A toy car of 190 g drives on two rear wheels over tables and hard floors. The tyre gives grip, and a child fits it by hand.

- Outside diameter 30 mm: the car's gearing and ride height are set by it.
- Hub rim: 21.6 mm diameter and 11 mm wide. A raised band 22.6 mm in diameter and 5.6 mm wide runs round its middle.
- No glue; the tyre must not creep off sideways.
- The wheel turns with up to 33 mN·m.
- When a child leans on the car, a tyre carries up to 22 N. A gear beside the wheel clears the floor by only 2 mm, so the tyre may not sink that far.
- It should look like a car tyre.

Quantity: 60,000 a year.

Grip and a fit by hand both call for a soft material, so the tyre is moulded in TPE. It can be stretched over the hub, and stripped off the core that hollows it.

The beads have a bore of 21.1 mm on the 21.6 mm rim, a stretch of 2.4%. Between them a recess 5.6 mm wide takes the hub's band, which stops the tyre sideways.

The recess goes deeper than the band needs, to 24.8 mm diameter. That leaves 1.1 mm of hollow under a 2.6 mm tread: the tyre gives a little, and then the tread lands on the band, before the gear's 2 mm is used up. How far it sinks at 22 N is to be tested.

Three grooves round the tread and four rows of 20 staggered cross cuts, the middle rows slanted 20 degrees, give it the look of a car tyre. The deepest is 0.45 mm, so at least 2.15 mm of wall remains. Four slides in the mould form them.

The model, in FreeCAD:

```python
"""Tyre. Four rows of staggered tread blocks; it is stretched over the rim's band."""

import math
import FreeCAD as App
import Part
from FreeCAD import Vector

WHEEL_D, WHEEL_W = 30, 11
RIM_R = 10.8
BAND_W = 5.6
TYRE_STRETCH, TYRE_WALL, TYRE_SHOULDER_R = 0.25, 2.6, 1.2  # hollow inside
TREAD_BLOCKS, TREAD_PITCH, GROOVE_W, GROOVE_DEEP, GROOVE_SLANT = 20, 2.5, 0.6, 0.45, 20

outer, bead, middle = WHEEL_D / 2, RIM_R - TYRE_STRETCH, WHEEL_W / 2
rows = [(-1.6, 0, 0, 3.4), (-0.5, 0.5, GROOVE_SLANT, TREAD_PITCH), (0.5, 0, -GROOVE_SLANT, TREAD_PITCH), (1.6, 0.5, 0, 3.4)]  # place, stagger, slant, length

# the section as (x, z) steps: one point ends a line, two are the middle and end of an arc
ring = RIM_R + 1.2  # a fine ring on each sidewall
shoulder = outer - TYRE_SHOULDER_R
bulge = TYRE_SHOULDER_R * math.sqrt(0.5)
steps = [
    [(ring - 0.2, 0)],
    [(ring, 0.2), (ring + 0.2, 0)],
    [(shoulder, 0)],
    [(shoulder + bulge, TYRE_SHOULDER_R - bulge), (outer, TYRE_SHOULDER_R)],
]
for k in (-1, 0, 1):
    low = middle + k * TREAD_PITCH - GROOVE_W / 2
    high = low + GROOVE_W
    steps += [[(outer, low)], [(outer - GROOVE_DEEP, low)], [(outer - GROOVE_DEEP, high)], [(outer, high)]]
steps += [
    [(outer, WHEEL_W - TYRE_SHOULDER_R)],
    [(shoulder + bulge, WHEEL_W - TYRE_SHOULDER_R + bulge), (shoulder, WHEEL_W)],
    [(ring + 0.2, WHEEL_W)],
    [(ring, WHEEL_W - 0.2), (ring - 0.2, WHEEL_W)],
    [(bead, WHEEL_W)],
]
# the hollow, with its corners rounded
hollow_r = outer - TYRE_WALL
bottom, top = middle - BAND_W / 2, middle + BAND_W / 2
corner = 0.6 * (1 - math.sqrt(0.5))
steps += [
    [(bead, top)],
    [(hollow_r - 0.6, top)],
    [(hollow_r - corner, top - corner), (hollow_r, top - 0.6)],
    [(hollow_r, bottom + 0.6)],
    [(hollow_r - corner, bottom + corner), (hollow_r - 0.6, bottom)],
    [(bead, bottom)],
    [(bead, 0)],
]

edges = []
start = Vector(bead, 0, 0)
for step in steps:
    points = [start] + [Vector(x, 0, z) for x, z in step]
    curve = Part.Arc(*points) if len(points) == 3 else Part.LineSegment(*points)
    edges.append(curve.toShape())
    start = points[-1]
section = Part.Face(Part.Wire(edges))
tyre = section.revolve(Vector(0, 0, 0), Vector(0, 0, 1), 360)

slots = []
depth = 2 * GROOVE_DEEP - 0.1
for place, stagger, slant, length in rows:
    z = middle + place * TREAD_PITCH + math.copysign(0.2, place) * (not slant)
    slot = Part.makeBox(depth, GROOVE_W, length, Vector(-depth / 2, -GROOVE_W / 2, -length / 2))
    slot.rotate(Vector(0, 0, 0), Vector(1, 0, 0), slant)
    slot.translate(Vector(outer, 0, z))
    for i in range(TREAD_BLOCKS):
        slots.append(slot.rotated(Vector(0, 0, 0), Vector(0, 0, 1), (i + stagger) * 360 / TREAD_BLOCKS))

result = tyre.cut(slots).removeSplitter()
Part.show(result)
```
